- Thumb control of a hand-held power tool: pushed 7 mm forward it switches on and stays on; a press on its tail lets it return. Used with gloves.
- Datum: the slider's middle when off, on the floor of its recess.
- Recess: 24.3 mm ahead, 17.06 mm behind, 20.7 mm wide.
- Latch pocket in the floor: 19.8 to 22.7 mm ahead, 9 mm wide, 1.5 mm deep.
- Two studs on the floor, 2 mm across and 0.8 mm high: 20.5 mm ahead, 5.6 mm either side.
- Slot through the floor: 16.3 mm ahead to 0.7 mm behind, 5.5 mm wide.
- Switch link: a strip 5.1 to 7.1 mm below the floor. When off, its window reaches from 8.45 mm ahead to 0.1 mm behind, 5.3 mm wide.
- The return spring pushes the link back with about 8 N at full travel (0.62 N/mm x 13.1 mm).
- Dusty air; 4,000 a year.

One moulding has to slide, latch and carry the link along, without a pin or a spring of its own. Its underside is flat behind the middle and rises 1.6 mm toward the nose, so the slider rocks on a ridge by about 5 degrees. Pushed forward, the nose dips and an 8 mm wide hook drops into the latch pocket. A press on the tail lifts it 0.4 mm clear of the floor, because the hook ends that much short of the tail's plane. A hook that reached this plane would rise only level with the floor: 0.3 mm of grit under the tail's end would leave it 0.2 mm deep in the pocket (0.3 x 13/17), and the tool could stay on. With the shorter hook the same grit still leaves 0.1 mm of air under it (0.4 - 0.3 x 14.5/17), and when latched it stands 0.8 mm deep in the pocket (1.6 x 13/17 - 0.4). When off, the nose sinks until the hook meets the floor, so the tail's end stands up by 0.5 mm (0.4 x 17/14.5).

Two prongs reach through the link's window. The front one, 3.4 mm thick, drives the link. The rear one is 1.3 mm thick and bends to snap in: at most 0.9 mm, or 1.5 x 1.3 x 0.9/7.2² = 3.4 % strain, which unfilled PA6 takes. Behind it 0.7 mm stays free, because rocking moves the prongs' ends by about 0.6 mm.

Thumb ribs, hook and barbs all run across the slider, so the mould opens sideways and needs no slides. The nose is cut away at both corners to pass over the studs.

The part in build123d (millimetres):

```python
"""Slider. A ribbed thumb pad that rocks on a ridge of its underside; -y is outward."""

import math
from build123d import *

SLIDER_X = 92
SLIDER_L = 34
SLIDER_Y = -32.4
ROCK_X = 92
NUB_Z = 5.6
LINK_Y, LINK_T, PRONG_X = -27.3, 2, 87.5
CUT, KEEP = Mode.SUBTRACT, Mode.INTERSECT
Z = Vector(0, 0, 1)
SIDES = (-1, 1)


def polar(radius, angle):
    return Vector(radius, 0).rotate(Axis.Z, angle)


def level(z):
    return Plane.XY.offset(z)


def side(y):
    """Sketch plane with x and z as its axes; it faces -y."""
    return Plane.XZ.offset(-y)


def contour(arcs, inset=0):
    """A face bounded counter-clockwise by arcs (x, y, radius; negative if hollow) or corners (x, y) and their tangents."""
    arcs = [(Vector(a[0], a[1]), a[2] - inset if len(a) > 2 else 0) for a in arcs]
    normals = []
    for (p, r), (q, s) in zip(arcs, arcs[1:] + arcs[:1]):
        normals.append(math.degrees(math.atan2((q - p).Y, (q - p).X) - math.acos((r - s) / (q - p).length)))
    edges = []
    for k, ((p, r), (q, s)) in enumerate(zip(arcs, arcs[1:] + arcs[:1])):
        before, after = normals[k - 1], normals[k]
        if r:
            turn = (after - before) % (360 if r > 0 else -360)
            edges.append(Edge.make_three_point_arc(*[p + polar(r, before + turn * t) for t in (0, 0.5, 1)]))
        edges.append(Edge.make_line(p + polar(r, after), q + polar(s, after)))
    return Face(Wire(edges))


def oblong(x0, x1, y0, y1, r=0):
    (x0, x1), (y0, y1) = sorted((x0, x1)), sorted((y0, y1))
    corners = [(x0 + r, y0 + r), (x1 - r, y0 + r), (x1 - r, y1 - r), (x0 + r, y1 - r)]
    return contour([(*c, r) if r else c for c in corners])


def prism(plane, face, height, draft=0, both=False):
    """The face extruded from the plane, narrowing by the draft angle."""
    solid = Solid.extrude(face, Z * abs(height))
    if draft:
        solid = solid.draft(solid.faces().sort_by(Axis.Z)[1:-1], Plane.XY, draft)
    if both:
        solid = solid.fuse(solid.mirror(Plane.XY))
    elif height < 0:
        solid = solid.mirror(Plane.XY)
    return plane * solid


end = SLIDER_L / 2
ribs = [p for x in (14, 11, 8, 5, 2) for p in ((x + 1, -4.2), (x, -4.7), (x - 1, -4.2))]
ribs += [(-1, -4.4), (-2.5, -6.4), (-3.5, -6.4), (-5, -5)] + [p for x in (-8, -11, -14) for p in ((x + 1, -5), (x, -5.5), (x - 1, -5))]
with BuildPart() as slider:
    add(prism(level(0), contour([(-end, -1.6), (ROCK_X - SLIDER_X, 0), (end, 0), (end, -3), *ribs, (-end, -4.2)][::-1]), 10, 0.6, both=True))
    add(prism(side(1), oblong(-end - 0.01, end + 0.01, -10.01, 10.01, 3), 10), mode=KEEP)
    add(prism(level(0), contour([(2.5 - end, -0.4), (2 - end, -2), (4 - end, -2), (4 - end, -0.4)]), 4, 0.6, both=True))  # hook, which clears the floor when the tail is pressed
    relief = contour([(-end - 1, 1), (-end - 1, -2.7), (5.5 - end, -2.2), (8 - end, 1)])
    add([prism(level(s * 11), relief, s * (NUB_Z - 12.3), 0.6) for s in SIDES], mode=CUT)  # clears the nubs
    barb = LINK_Y + LINK_T - SLIDER_Y + 0.1
    for s, root, tip in ((-1, 0.5, 4.4), (1, 2.6, 5.05)):  # a stiff prong that pulls the link and a springy one that snaps into it
        prong = [(root, -1.6), (3.9, -1.6), (3.9, barb), (tip, barb), (3.6, barb + 1.3), (root + 0.2, barb + 1.3)]
        add(prism(level(0), contour([(PRONG_X - SLIDER_X + s * x, y) for x, y in prong][::s]), 2.5, 0.6, both=True))

result = slider.part
```
